Background: a motor's encoder board must sit square to the shaft, at a set distance from a rotating magnet. This part carries it. The datum is the flat steel face that the part stands on, and the shaft axis.

- A locating pilot, 25.97 mm in diameter, rises 2.2 mm from the datum face.
- The board, 50 mm in diameter and 1.6 mm thick, lies with its near face at 6.64 mm.
- Three M2.5 screws clamp board and carrier, on a radius of 21.5 mm at 30°, 150° and 270°.
- The board has two 2 mm locating holes on a radius of 22.5 mm, at 0° and 180°.
- A cable plug 7.5 mm wide enters from the edge at 90°; its socket stands 4.25 mm off the board.
- The rotating holder in the middle is 12.8 mm across.
- Temperature 100 °C; the board must not shift with damp. 20,000 a year.

Height and position matter most, and they must survive heat and damp. PBT with 30 % glass takes up little water, unlike nylon, and moulds to size.

The part is a shallow cup, 50 mm across and 6.64 mm high, with walls about 1.6 mm thick and 1° of draft. Its 26.1 mm bore fits round the pilot and leaves the rotating holder free. The floor is 1.6 mm thick, so the socket clears it by about 0.8 mm.

Three 6 mm bosses run the full height under the screws. The clamping force goes straight through them and doesn't bend the board. Two pegs, 1.84 mm in diameter, enter the board's holes and set its angle while the screws are tightened.

A gap 14 mm wide in the rim lets the plug in. It is open toward the board, so the mould needs no slide.

CAD program (FreeCAD, mm):

```python
"""Encoder carrier. A shallow cup that stands on the datum face at z = 0 and opens toward -z, so heights above the datum are negative here.
The board lies on its rim, on two pegs, and the plug enters through a gap."""

import math
import FreeCAD as App
import Part
from FreeCAD import Vector

FLANGE_L = 13
HOUSING_L = 102
Z_HOUSING = -FLANGE_L
Z_SHIELD = Z_HOUSING - HOUSING_L
DRAFT = 1
CLEAR = {2: 2.3, 2.5: 2.9, 3: 3.4, 4: 4.5}
REAR_BEARING = {"bore": 15, "d": 35, "w": 11, "shoulder": 21.4}
SHIELD_FACE = 2
SHIELD_BOSS_L = 13.5
REAR_BEARING_AT = SHIELD_FACE - 0.6  # the rear bearing's front face, from Z_SHIELD; 0.6 is the bearing's end float
ENCODER_PILOT_D = 26
BOARD_T = 1.6
Z_REAR_BEARING = Z_SHIELD + REAR_BEARING_AT - REAR_BEARING["w"]  # its rear face
Z_TAIL = Z_REAR_BEARING - 1.2
HOLDER_L = 8
SENSOR_GAP = 1
SENSOR_H = 1.1
ENCODER_D = 50
ENCODER_BOLT_R = 21.5
ENCODER_BOLT_ANGLE = 30
SCREEN_T, CARRIER_WALL, CARRIER_BOSS_D = 0.76, 1.6, 6
PEG_D, PEG_R, SOCKET_GAP = 2, 22.5, 14
Z_SCREEN = Z_SHIELD - SHIELD_BOSS_L - SCREEN_T
Z_SENSOR = Z_TAIL - HOLDER_L - SENSOR_GAP - SENSOR_H  # the board's front face
CARRIER_H = Z_SCREEN - Z_SENSOR


def slope(angle):
    return math.tan(math.radians(angle))


def polar(r, angle):
    return r * math.cos(math.radians(angle)), r * math.sin(math.radians(angle))


def circle_of(r, count, first):
    return [polar(r, first + k * 360 / count) for k in range(count)]


ENCODER_BOLTS, PEGS = circle_of(ENCODER_BOLT_R, 3, ENCODER_BOLT_ANGLE), circle_of(PEG_R, 2, 0)


def turned(points):
    """Half section of a round body through (diameter, z) or (diameter, z, radius) points, ready to revolve about z."""
    corners = [Vector(d / 2, 0, z) for d, z, *_ in points]
    ends, edges = [], []
    for k, (d, z, *radius) in enumerate(points):
        corner = corners[k]
        if not radius:
            ends.append((corner, corner))
            continue
        r = radius[0]
        u = (corners[k - 1] - corner).normalize()
        v = (corners[(k + 1) % len(corners)] - corner).normalize()
        half = u.getAngle(v) / 2
        start, end = corner + u * (r / math.tan(half)), corner + v * (r / math.tan(half))
        middle = corner + (u + v).normalize() * (r / math.sin(half) - r)
        edges.append(Part.Arc(start, middle, end).toShape())
        ends.append((start, end))
    for k in range(len(ends)):
        edges.append(Part.LineSegment(ends[k - 1][1], ends[k][0]).toShape())
    return Part.Face(Part.Wire(Part.sortEdges(edges)[0]))


taper = CARRIER_H * slope(DRAFT)
bore, room = ENCODER_PILOT_D + 0.1, ENCODER_D - 2 * CARRIER_WALL
section = turned([(bore + 0.8, 0), (ENCODER_D, 0), (ENCODER_D - 2 * taper, -CARRIER_H), (room, -CARRIER_H), (room - 2 * taper, -CARRIER_WALL, 0.6), (bore, -CARRIER_WALL), (bore, -0.4)])
part = section.revolve(Vector(0, 0, 0), Vector(0, 0, 1), 360)

bosses = [Part.makeCone(CARRIER_BOSS_D / 2, CARRIER_BOSS_D / 2 + taper, CARRIER_H, Vector(x, y, -CARRIER_H)) for x, y in ENCODER_BOLTS]
holes = [Part.makeCylinder(CLEAR[2.5] / 2, CARRIER_H, Vector(x, y, -CARRIER_H)) for x, y in ENCODER_BOLTS]
part = part.multiFuse(bosses).removeSplitter().cut(holes)

pegs = []
for x, y in PEGS:
    pegs.append(Part.makeCone(PEG_D * 0.8, PEG_D * 0.8 + taper, CARRIER_H, Vector(x, y, -CARRIER_H)))
    pegs.append(Part.makeCylinder(PEG_D / 2 - 0.08, BOARD_T + 0.4, Vector(x, y, -CARRIER_H - BOARD_T - 0.4)))
part = part.multiFuse(pegs).removeSplitter()
tips = [e for e in part.Edges if e.CenterOfMass.z < -CARRIER_H - BOARD_T]
part = part.makeChamfer(0.3, tips)

outlines = []
for grow, z in ((0, -CARRIER_WALL), (taper, -CARRIER_WALL - CARRIER_H)):
    x = SOCKET_GAP / 2 + grow
    y1, y2 = ENCODER_D / 2 - 5 - grow, ENCODER_D / 2 + 5 + grow
    outlines.append(Part.makePolygon([Vector(-x, y1, z), Vector(x, y1, z), Vector(x, y2, z), Vector(-x, y2, z), Vector(-x, y1, z)]))
part = part.cut(Part.makeLoft(outlines, True, True)).removeSplitter()

result = part
Part.show(result)
```
